Design the moving link between an air cylinder and a small shearing punch. 36 are needed yearly.

Take the cylinder's axis as x = y = 0 and the punch's top face as z = 0. The rod's M8 thread starts at z 92 and points down 12 mm. The guide is a miniature ball carriage whose mounting face is at x = 9, facing -x, with M3 threads 4 mm deep, 15 mm apart in z and 20 mm in y, centred on y 0, z 21.

The punch's back lies at x = -8.33. It is 8.67 mm thick, spans y -12 to 6, and takes two M4 x 16 screws from -x at y -6.5, z -6 and -18. A pilot pin of 3 mm diameter, at x -14, y 2, ends flush with the punch's top and must not rise.

The stroke is 10 mm down with 402 N. Fixed tooling lies 36.6 mm below the punch's top when the ram is up.

One milled bar of mild steel, 24 x 30 x 116 mm, can connect all three neighbours. Nothing rubs on it, so it needs no hardening; blackening is enough.

The punch sits in a step 6.67 mm deep and 24 mm high. The step's roof takes the cutting force directly, so the two M4 screws only hold the punch in place. Over 6.67 x 18 mm, 402 N is 3.3 MPa. The same roof covers most of the pilot pin's end and keeps it down.

The bar ends 24 mm below the punch's top. After the 10 mm stroke that leaves 2.6 mm above the fixed tooling.

The carriage screws pass through from the far side. Their heads sit in deep counterbores with 13 mm of steel under them, so M3 x 16 screws reach 3 mm into the carriage. The rod's thread is 15 mm deep for 12 mm of rod.

CAD program (CadQuery, mm):

```python
"""Contact ram.

The solid's origin is the middle of its underside, at x -3, y 0, z -24 from the brief's datum.
The sizes below count from another point: there the cylinder's axis is at x 8, y 5 and the punch's top at z 84.
"""

import math
import cadquery as cq

PITCH = {4: 0.7, 8: 1.25}
CLEARANCE = {3: 3.4}
COUNTERBORE = {3: 6.2}
CARRIAGE_H = 13
CARRIAGE_THREAD = 3
CARRIAGE_HOLES = (15, 20)
CARRIAGE_SCREW = 16

CUT_ROD_THREAD = 12
TERMINAL_W = 0.6
DIE_CLEARANCE = 0.03
DIE_CHEEK = -TERMINAL_W / 2 - DIE_CLEARANCE
PUNCH_X0 = -9
PUNCH_X1 = DIE_CHEEK
PUNCH_Z1 = 84
PUNCH_SCREW = 16
CUT_AXIS = (8, 5)
UPRIGHT_X0 = 30
CARRIAGE_Z = 105
CONTACT_RAM = (-7, UPRIGHT_X0 - CARRIAGE_H, -10, 20, 60, 176)


def block(x0, x1, y0, y1, z0, z1):
    return cq.Workplane("XY").box(x1 - x0, y1 - y0, z1 - z0, centered=False).translate((x0, y0, z0))


def tap_sizes(d, engaged):
    """The core drill and the depths of thread and hole: tapped two pitches past the screw's tip, and drilled three more."""
    depth = math.ceil(engaged + 2 * PITCH[d] - 1e-6)
    return round(d - PITCH[d] + 0.01, 1), depth, depth + math.ceil(3 * PITCH[d])


x0, x1, y0, y1, z0, z1 = CONTACT_RAM

# Body, stepped back for the punch
ram = block(x0, x1, y0, y1, z0, z1).cut(block(x0, PUNCH_X1, y0, y1, z0, PUNCH_Z1))

# Through holes for the carriage's screws, sunk for the heads
grip = CARRIAGE_SCREW - CARRIAGE_THREAD
seats = cq.Workplane("YZ", origin=(x1 - grip, CUT_AXIS[1], CARRIAGE_Z))
ram = (
    ram.copyWorkplane(seats)
    .rarray(CARRIAGE_HOLES[1], CARRIAGE_HOLES[0], 2, 2)
    .circle(CLEARANCE[3] / 2)
    .cutBlind(grip)
    .copyWorkplane(seats)
    .rarray(CARRIAGE_HOLES[1], CARRIAGE_HOLES[0], 2, 2)
    .circle(COUNTERBORE[3] / 2)
    .cutBlind(-50)
)

# Blind threads for the punch's screws
core, depth, drilled = tap_sizes(4, PUNCH_SCREW - (PUNCH_X1 - PUNCH_X0))
mouths = cq.Workplane("YZ", origin=(PUNCH_X1, 0, 0))
for d, deep in ((4, depth), (core, drilled)):
    ram = ram.copyWorkplane(mouths).pushPoints([(-1.5, 66), (-1.5, 78)]).circle(d / 2).cutBlind(deep)

# Blind thread for the cylinder's rod
core, depth, drilled = tap_sizes(8, CUT_ROD_THREAD)
top = cq.Workplane("XY", origin=(*CUT_AXIS, z1))
for d, deep in ((8, depth), (core, drilled)):
    ram = ram.copyWorkplane(top).circle(d / 2).cutBlind(-deep)

# The piece's own origin: the middle of its underside
result = ram.translate((-(x0 + x1) / 2, -(y0 + y1) / 2, -z0))
```
